The shaft of a 1 kW servo motor turns at 3,000 rpm and delivers up to 9.6 N m. Stations run rearward from its front shoulder, which lies in the flange plane. In front is a customer's hub: 19 k6, 6 mm key, M6 centre thread, with 640 N radially 14 mm out.

Behind follow a seal for a 24 mm shaft (0.5 to 7.5 mm), a bearing of 25 mm bore (10 to 25 mm) with a 1.2 mm circlip before it, and the rotor core with its end plates (36 to 87 mm, 26 mm bore, a tab 3.9 mm wide and 1.2 mm high). A bearing of 17 mm bore sits from 89 to 101 mm. Last is a resolver rotor (106 to 120 mm, 12 mm bore, 4 mm key in line with the core's tab), held by an M10 × 0.75 nut 5 mm thick on a 0.5 mm washer. Yearly: 3,000.

Everything is threaded on from the two ends, so the diameters fall away from a 31 mm collar between 25 and 36 mm. The collar stops the front bearing on one side and the rotor on the other.

C45 is ample. At the front keyway's inner end, on the 15.5 mm circle left under it, 640 N × 11 mm bends with 19 MPa, and 9.6 N m twists with 13 MPa. The shaft is turned from bar, and the journals are ground 0.01 mm over the bearing bores. The 24 mm seal land passes under the lip at 3.8 m/s, so it must be induction-hardened to at least 45 HRC and plunge-ground: turning marks would pump fluid past the lip, and soft steel would wear to a groove. The core's seat is 26.06 mm, a press fit on a straight knurl.

The front end is 28 mm long with a 22 mm keyway. All three keyways face the same way, so they are milled in one setting and the resolver is clocked to the magnets. The core's keyway runs out at the rear, so the tabs can slide in. The resolver's seat stops at 119 mm, 1 mm short of its rotor's end, so the nut clamps the rotor and not the step.

CAD program (build123d, mm):

```python
"""Shaft. z is the station; all three keyways face X."""

import math
from build123d import *

PITCH = {2.5: 0.45, 3: 0.5, 4: 0.7, 5: 0.8, 6: 1}
LEAD_IN = 0.5
SHEET_T, SHEETS = 0.5, 90
STACK_L = SHEET_T * SHEETS
STACK_START = 39
STACK_END = STACK_START + STACK_L
STACK_MID = STACK_START + STACK_L / 2
CORE_BORE = 26
CORE_FIT = 0.06
CORE_KEYWAY_W = 4
CORE_KEYWAY_DEPTH = 1.5
PLATE_T = 3
FRONT_BEARING = (25, 52, 15)
FRONT_BEARING_AT = 10
REAR_BEARING = (17, 40, 12)
REAR_BEARING_AT = 89
FRONT_BEARING_END = FRONT_BEARING_AT + FRONT_BEARING[2]
REAR_BEARING_END = REAR_BEARING_AT + REAR_BEARING[2]
JOURNAL_FIT = 0.01
SHAFT_CLIP_D, SHAFT_CLIP_T, SHAFT_GROOVE_W = 23.9, 1.2, 1.3  # DIN 471 25
SHAFT_CLIP_AT = FRONT_BEARING_AT - SHAFT_CLIP_T
SEAL = (24, 40, 7)
END_D, END_L = 19, 28  # k6
END_THREAD, END_THREAD_L, END_HOLE_L = 6, 16, 21  # DIN 332 D
KEY_W, KEY_L, KEYWAY_DEPTH, KEY_FIT = 6, 22, 3.5, 0.02
TAIL_KEY_W, TAIL_KEY_L, TAIL_KEYWAY_DEPTH, TAIL_KEY_AT = 4, 10, 2.5, 112.5  # clocks the resolver's rotor
SEAL_LAND_END, COLLAR_D, SHOULDER_D, NECK_D = 7, 31, 22, 16
TAIL_THREAD = 10
TAIL_RELIEF_D = 8.8
TAIL_RELIEF_W = 2
TAIL_END = 127.5
RESOLVER_W = 14
RESOLVER_AT = 106
RESOLVER_END = RESOLVER_AT + RESOLVER_W
RESOLVER_SHAFT_D = 12
ON_BASE = (Align.CENTER, Align.CENTER, Align.MIN)


def lean(height, angle):
    """height x tan(angle); with 1 and 60 it gives the depth of the centre hole's 60 degree countersink."""
    return height * math.tan(math.radians(angle))


def outline(corners, plane=Plane.XY):
    """A face through corners (u, v), or (u, v, radius) where a corner is rounded."""
    with BuildSketch() as flat:
        with BuildLine():
            Polyline([c[:2] for c in corners], close=True)
        make_face()
        for u, v, radius in (c for c in corners if len(c) == 3):
            fillet(flat.vertices().sort_by_distance((u, v, 0))[0], radius)
    return plane * flat.sketch.face()


def half_section(corners):
    """A face in (radius, z), to revolve about Z."""
    return outline(corners, Plane.XZ)


def ring_section(bore, outside, start, width):
    return half_section([(bore / 2, start), (outside / 2, start), (outside / 2, start + width), (bore / 2, start + width)])


def core_drill(d):
    return d - PITCH[d]


CORE_SEAT_AT, CORE_SEAT_END = STACK_START - PLATE_T, STACK_END + PLATE_T
TAIL_AT = RESOLVER_END - 1


def step_up(d, z, way):
    """A shoulder's corner with its lead-in; way is the direction in which that diameter runs on."""
    return [(d / 2 - LEAD_IN, z), (d / 2, z + way * LEAD_IN)]


SHAFT_FRONT = [  # radius and station, from the shaft end to the collar
    (END_D / 2 - 1, -END_L), (END_D / 2, 1 - END_L), (END_D / 2, 0), *step_up(SEAL[0], 0, 1), (SEAL[0] / 2, SEAL_LAND_END - LEAD_IN),
    ((FRONT_BEARING[0] + JOURNAL_FIT) / 2, SEAL_LAND_END + LEAD_IN), ((FRONT_BEARING[0] + JOURNAL_FIT) / 2, FRONT_BEARING_END), *step_up(COLLAR_D, FRONT_BEARING_END, 1)]
SHAFT_REAR = [  # from the tail to the collar
    *step_up(TAIL_THREAD, TAIL_END, -1), (TAIL_THREAD / 2, TAIL_AT), *step_up(RESOLVER_SHAFT_D - 0.02, TAIL_AT, -1), ((RESOLVER_SHAFT_D - 0.02) / 2, RESOLVER_AT),
    *step_up(NECK_D, RESOLVER_AT, -1), (NECK_D / 2, REAR_BEARING_END + 1), ((REAR_BEARING[0] + JOURNAL_FIT) / 2, REAR_BEARING_END),
    ((REAR_BEARING[0] + JOURNAL_FIT) / 2, REAR_BEARING_AT), *step_up(SHOULDER_D, REAR_BEARING_AT, -1), (SHOULDER_D / 2, CORE_SEAT_END + 1),
    ((CORE_BORE + CORE_FIT) / 2 - LEAD_IN, CORE_SEAT_END + 1), ((CORE_BORE + CORE_FIT) / 2, CORE_SEAT_END), ((CORE_BORE + CORE_FIT) / 2, CORE_SEAT_AT),
    *step_up(COLLAR_D, CORE_SEAT_AT, -1)]
KEY_AT, KEY_FLOOR = -END_L / 2, END_D / 2 - KEYWAY_DEPTH
CORE_KEY_FLOOR, TAIL_KEY_FLOOR = CORE_BORE / 2 - CORE_KEYWAY_DEPTH, RESOLVER_SHAFT_D / 2 - TAIL_KEYWAY_DEPTH
KEYWAYS = [  # floor, middle, length and width; the one under the rotor core is open to the rear
    (KEY_FLOOR, KEY_AT, KEY_L, KEY_W - KEY_FIT),
    (CORE_KEY_FLOOR, STACK_MID + PLATE_T - 0.5, STACK_L + 2 * PLATE_T + CORE_KEYWAY_W, CORE_KEYWAY_W),
    (TAIL_KEY_FLOOR, TAIL_KEY_AT, TAIL_KEY_L, TAIL_KEY_W - KEY_FIT)]

with BuildPart() as shaft:
    revolve(half_section([(0, -END_L), *SHAFT_FRONT, *SHAFT_REAR[::-1], (0, TAIL_END)]), Axis.Z)
    revolve(ring_section(SHAFT_CLIP_D, COLLAR_D, SHAFT_CLIP_AT, SHAFT_GROOVE_W), Axis.Z, mode=Mode.SUBTRACT)
    revolve(ring_section(TAIL_RELIEF_D, COLLAR_D, TAIL_AT, TAIL_RELIEF_W), Axis.Z, mode=Mode.SUBTRACT)
    with Locations((0, 0, -END_L)):
        Cylinder(END_THREAD / 2, END_THREAD_L, align=ON_BASE, mode=Mode.SUBTRACT)
        Cylinder(core_drill(END_THREAD) / 2, END_HOLE_L, align=ON_BASE, mode=Mode.SUBTRACT)
        Cone(END_THREAD / 2 + 1, END_THREAD / 2, lean(1, 60), align=ON_BASE, mode=Mode.SUBTRACT)
    for floor, middle, length, width in KEYWAYS:
        with BuildSketch(Plane.YZ.offset(floor)):
            with Locations((0, middle)):
                SlotOverall(length, width, rotation=90)
        extrude(amount=KEY_W, mode=Mode.SUBTRACT)

result = shaft.part
```
